Design the roof of a quadcopter's body, which also carries its battery. Datum: the craft's centre, x to the nose.

- Rests on eight 5 mm standoffs with M3 threads: (±35.5, ±9.5), (90, ±15.5), (−98, ±10).
- Pack and payload, 4.5 kg together, are strapped round it over a 62 × 30 mm patch at the centre. In a hard climb they press with 85 N.
- It holds down two upright camera plates, 2.5 mm thick, at y = ±10.75. Each has one 7 mm tab at x = 94, 2 mm high.
- A plastic eye for the battery leads, 11.6 mm wide, rises through the tail from x = −91 to −102.
- Propellers sweep at this height: circles of 127 mm radius round (±137.5, ±163.5).
- 2,000 a year; weight counts.

The pack's pressure between the middle standoffs sets the section. With 85 N spread over 62 mm of a 71 mm span, the moment is 42.5 × (35.5 − 15.5) = 850 N mm. A strip 30 × 2 mm has a modulus of 20 mm³, so it sees 43 MPa; 6061-T6 yields near 275 MPa. The middle therefore stays solid, and the two weight-saving windows lie beyond the standoffs.

The plate is about 205 mm long. It widens to 40 mm at the nose to reach the outer standoffs, and stays outside the propeller circles.

The tail notch is 12.6 mm wide, which leaves 0.5 mm on each side of the eye. The camera slots have round ends that centre the tabs' corners. A 6.5 mm hole at x = −84 fits a standard SMA socket. Routing from sheet gives all of this in one flat cut.

CAD program (build123d, mm):

```python
"""Top plate."""

import math
from build123d import *

TOP_T = 2
CHEEK_T = 2.5
M3_CLEAR = 3.2
QUARTERS = [(-1, -1), (1, -1), (1, 1), (-1, 1)]  # rear right, front right, front left, rear left
SIDES = (-1, 1)
MID_POST_AT = (35.5, 9.5)
NOSE_POST_AT = (90, 15.5)
TAIL_POST_AT = (-98, 10)
TOP_HALF = [(92, 3, 3), (96, 7.5, 1.5), (101.5, 7.5, 1.5), (101.5, 14, 2), (93, 20, 4), (86, 20, 4), (80, 14, 4), (49, 14, 6), (44, 15, 6),
            (-36, 15, 20), (-78, 10.5, 5), (-87, 14.5, 4), (-101, 14.5, 3), (-104, 8, 1.5), (-99, 6.3, 3), (-90.2, 6.3, 1.5)]
TOP_NOSE_WINDOW = [(83, 0, 2), (77, 5.5, 2), (52, 5.5, 2), (47, 0, 2)]
TOP_TAIL_WINDOW = [(-39, 0, 2), (-47, 9.5, 2), (-71, 5.5, 2), (-76, 0, 2)]
TOP_SMA_X, SMA_HOLE = -84, 6.5  # standard SMA bulkhead hole
CAMERA_W = 19
TAB_PLAY = 0.1
TAB_SLOT_L = 6.3
UPPER_TAB_X = 94
CHEEK_Y = (CAMERA_W + CHEEK_T) / 2


def rounded(corners):
    """A face through corners (x, y, radius)."""
    points = [Vector(c[0], c[1]) for c in corners]
    arcs = []
    for k, (corner, here) in enumerate(zip(corners, points)):
        back, ahead = (points[k - 1] - here).normalized(), (points[(k + 1) % len(points)] - here).normalized()
        half, radius = math.acos(back.dot(ahead)) / 2, corner[2]
        run, bulge = radius / math.tan(half), radius / math.sin(half) - radius
        arcs.append((here + back * run, here + (back + ahead).normalized() * bulge, here + ahead * run))
    edges = []
    for arc, following in zip(arcs, arcs[1:] + arcs[:1]):
        if (arc[0] - arc[2]).length > 1e-6:
            edges.append(Edge.make_three_point_arc(*arc))
        edges.append(Edge.make_line(arc[2], following[0]))
    face = Face(Wire(edges))
    return face if face.normal_at().Z > 0 else -face


def both_sides(half):
    """Corners of the left half, and their mirror images on the right."""
    return half + [(x, -y, r) for x, y, r in reversed(half) if y]


def four(at):
    return [(sx * at[0], sy * at[1]) for sx, sy in QUARTERS]


def pair(at):
    return [(at[0], side * at[1]) for side in SIDES]


POSTS = four(MID_POST_AT) + pair(NOSE_POST_AT) + pair(TAIL_POST_AT)

with BuildPart() as plate:
    with BuildSketch():
        add(rounded(both_sides(TOP_HALF)))
        for window in (TOP_NOSE_WINDOW, TOP_TAIL_WINDOW):
            add(rounded(both_sides(window)), mode=Mode.SUBTRACT)
        with Locations(*pair((UPPER_TAB_X, CHEEK_Y))):
            SlotCenterToCenter(TAB_SLOT_L, CHEEK_T + TAB_PLAY, mode=Mode.SUBTRACT)
    extrude(amount=TOP_T)
    with Locations((TOP_SMA_X, 0)):
        Hole(SMA_HOLE / 2)
    with Locations(*POSTS):
        Hole(M3_CLEAR / 2)

result = plate.part
```
